An operator's desk of thin sheet stands on a single post. Something must join the two so that the desk doesn't rock or tear when someone leans on it. One is needed for each of 30 machines a year.

Seen from above, with the post's axis as datum and y pointing away from the operator:
- the post is a steel tube, 100 mm square with a 3 mm wall;
- the desk's floor is 3 mm steel sheet, from x = -238 to 238 and y = -251 to 170;
- the desk's front edge is at y = -250, and an operator may lean on it with 300 N;
- cables come up inside the post and through a 70 mm hole in the floor, on the axis; one rubber bush lines the whole passage;
- an earth screw with its nut comes through the floor at (190, 120);
- post, joint and desk are coated together after joining.

The post meets the desk on a 100 mm square, and 3 mm sheet would flex around it. A thicker plate between them spreads the load, and it can be welded to both.

I use 8 mm S235, laser cut to 300 x 300 mm with 20 mm corners. It is not centred: it reaches 180 mm toward the operator and 120 mm back, because people lean on the front edge.

That lean of 300 N acts 200 mm in front of the post's face, which is 60 N·m. The post holds the plate over only 100 mm of its width. If that strip took it alone, 100 x 8 mm has 1,067 mm³ of section modulus, so the stress is 56 MPa, a quarter of the 235 MPa at which S235 yields.

The sides end at x = ±150, clear of the earth screw.

A 70 mm hole on the axis matches the floor's. It is smaller than the post's 94 mm inside, so the cables touch the bush and not the tube's raw end. Tumbling removes the cut edges' burr before coating.

CAD program (OpenSCAD, mm):

```openscad
// Console flange.

$fn = 96;
eps = 0.01;

DESK_FLANGE = [[-150, 150], [-180, 120], 8];
DESK_HOLE = 70;
corner_radius = 20;

xs = DESK_FLANGE[0];
ys = DESK_FLANGE[1];
t = DESK_FLANGE[2];

module oblong(us, vs, radius) {
    offset(r = radius)
        offset(delta = -radius)
            translate([us[0], vs[0]])
                square([us[1] - us[0], vs[1] - vs[0]]);
}

module flange() {
    translate([0, 0, -t])
        linear_extrude(height = t)
            oblong(xs, ys, corner_radius);
}

difference() {
    flange();
    translate([0, 0, -t - eps])
        cylinder(d = DESK_HOLE, h = t + 2 * eps);
}
```
